- A bend sensor in a flat sheath, 7.6 mm wide and 1.3 mm high with edges rounded at 0.6 mm, lies along the back of a glove over the index knuckle. Two of these parts, 45 mm apart, hold it down.
- The sheath is fixed at one end only. It must slide lengthwise as the finger bends, but not lift or wander sideways.
- Glove surface: stretch cloth, rounded across the sensor at a radius of 11 mm.
- Loads: the strip's own spring, and an occasional snag on clothing.
- Next to sweaty skin, in daily use.
- 60,000 a year.

A sensor that is free to slide but not to lift needs a low bridge. This is a strip of polyester 12 mm long and 1 mm thick, cut on a steel-rule die and arched over the sheath. Cloth is enough for these loads and bends with the glove, where a hard clip would press on the hand.

The arch has an inside radius of 5.5 mm, with its centre 2.2 mm below the glove's surface. That leaves 2 mm above the middle of the 1.3 mm sheath and nearly 0.6 mm at its rounded top edges, so the sheath slides freely, while the arch lets it lift or wander sideways by no more than about 0.8 mm. A radius of 5 mm would leave only 0.08 mm at the edges. A sewn loop can easily come out 0.5 mm narrower, and then it would pinch the sheath. The arc of 140° brings the feet down to the glove: at 130° they would stand 0.2 to 0.5 mm clear of it, and the seam would pull the arch down towards the sheath.

On each side a 3 mm foot turns out for the seam. The feet slope down by 35° to follow the glove's rounded edge, so they lie flat under the needle.

CAD program (OpenSCAD, mm):

```openscad
// Sensor loop.

$fn = 96;

TAPE_T = 1;
LOOP_D = 11; // clears the sheath's top edges by nearly 0.6
LOOP_L = 12;
LOOP_ARC = 140; // brings the feet down to the glove
LOOP_FOOT_ANGLE = 35;
SADDLE_FOOT = 3; // seam allowance on each side

radius = (LOOP_D + TAPE_T) / 2;
heel_r = 1.5 * TAPE_T;
leg_angle = 90 - LOOP_ARC / 2;
heel_turn = LOOP_ARC / 2 - LOOP_FOOT_ANGLE;
heel_centre = (radius + heel_r) * dir(leg_angle) + TAPE_T * dir(leg_angle - 90);

function dir(a) = [cos(a), sin(a)];

function arc_points(centre, r, start, turn) =
    let (n = ceil($fn * abs(turn) / 360))
    [for (i = [0:n]) centre + r * dir(start + turn * i / n)];

// One face of the tape from crown to foot, at a distance from its centreline
function tape_face(off) = concat(
    arc_points([0, 0], radius + off, 90, -LOOP_ARC / 2),
    arc_points(heel_centre, heel_r - off, leg_angle + 180, heel_turn),
    [heel_centre
        + (heel_r - off) * dir(leg_angle + 180 + heel_turn)
        + SADDLE_FOOT * dir(-LOOP_FOOT_ANGLE)]
);

function reversed(p) = [for (i = [len(p) - 1:-1:0]) p[i]];

module half_profile() {
    polygon(concat(tape_face(TAPE_T / 2), reversed(tape_face(-TAPE_T / 2))));
}

module strip() {
    rotate([90, 0, 90])
        linear_extrude(height = LOOP_L, center = true)
            union() {
                half_profile();
                mirror([1, 0]) half_profile();
            }
}

strip();
```
